One design of wheel serves all three corners of a 65 g toy car, which makes 6,000 a year. It carries a rubber O-ring of 25 mm bore and 3 mm cord as its tyre, to run 32 mm across, and grips a 2 mm steel shaft without key or screw. The two rear ones drive, with up to 4.4 mN m at stall on a knurled axle that leaves 11.3 mm beyond each collar; the front one turns freely with its shaft, its tyre standing through a 9 mm wide slot. Floors are hard and dry, and speed reaches 450 rpm.

Six thousand a year of one round shape pays for a small mould, and acetal is tough and holds a press fit. The groove's floor is 26 mm across, which stretches the O-ring by 4% so that its own tension keeps it on, and brings it to 32 mm over the cord. The rim is 27.2 mm, so it stands 0.6 mm up each side of the groove, low enough to roll the ring over. Two slides in the mould form the groove.

The rim is 4 mm wide on a 2 mm web, with four ribs 1.2 mm thick that tie it to the boss. The boss is 5.7 mm long, more than the rim, to give the shaft a longer grip and hold the wheel square, and it fits the 11.3 mm of free axle. Its bore is 0.08 mm under the shaft, with a lead-in at each end for pressing.

The part in build123d (millimetres):

```python
"""Wheel."""

from math import radians, tan
from build123d import *

SHAFT_D = 2
PRESS = 0.08
LEAD_IN = 0.3
TYRE_CORD = 3
GROOVE_D = 26  # it stretches the O-ring by 4%
RIM_D, RIM_BORE, WHEEL_WIDTH = 27.2, 21.2, 4
WEB, SPOKE, SPOKE_HEIGHT, SPOKES = 2, 1.2, 3.7, 4
BOSS_D, BOSS_LENGTH = 5, 5.7
DRAFT = 1


def tan_of(angle):
    return tan(radians(angle))


def press_bore(shaft_d, length, press=PRESS):
    """Half of a press bore along z, with a lead-in at each end; it is revolved."""
    r = (shaft_d - press) / 2
    with BuildSketch(Plane.XZ) as section:
        Polygon((0, 0), (r + LEAD_IN, 0), (r, LEAD_IN), (r, length - LEAD_IN), (r + LEAD_IN, length), (0, length), align=None)
    return section.sketch


with BuildPart() as wheel:
    with BuildSketch(Plane.XZ) as section:
        Polygon((0, 0), (RIM_D / 2, 0), (RIM_D / 2, WHEEL_WIDTH), (RIM_BORE / 2, WHEEL_WIDTH),
                (RIM_BORE / 2 - (WHEEL_WIDTH - WEB) * tan_of(DRAFT), WEB), (BOSS_D / 2 + (BOSS_LENGTH - WEB) * tan_of(DRAFT), WEB),
                (BOSS_D / 2, BOSS_LENGTH), (0, BOSS_LENGTH), align=None)
        fillet([v for v in section.vertices() if v.X > 0 and v.X < RIM_D / 2 - LEAD_IN], LEAD_IN)
        with Locations(((GROOVE_D + TYRE_CORD) / 2, WHEEL_WIDTH / 2)):  # the tyre's groove
            Circle(TYRE_CORD / 2, mode=Mode.SUBTRACT)
    revolve(axis=Axis.Z)
    with BuildSketch(Plane.XY.offset(WEB)):
        with PolarLocations((RIM_BORE + BOSS_D) / 4, SPOKES):
            Rectangle((RIM_BORE - BOSS_D) / 2 + SPOKE, SPOKE)
    extrude(amount=SPOKE_HEIGHT - WEB, taper=DRAFT)
    revolve(press_bore(SHAFT_D, BOSS_LENGTH), axis=Axis.Z, mode=Mode.SUBTRACT)

result = wheel.part
```
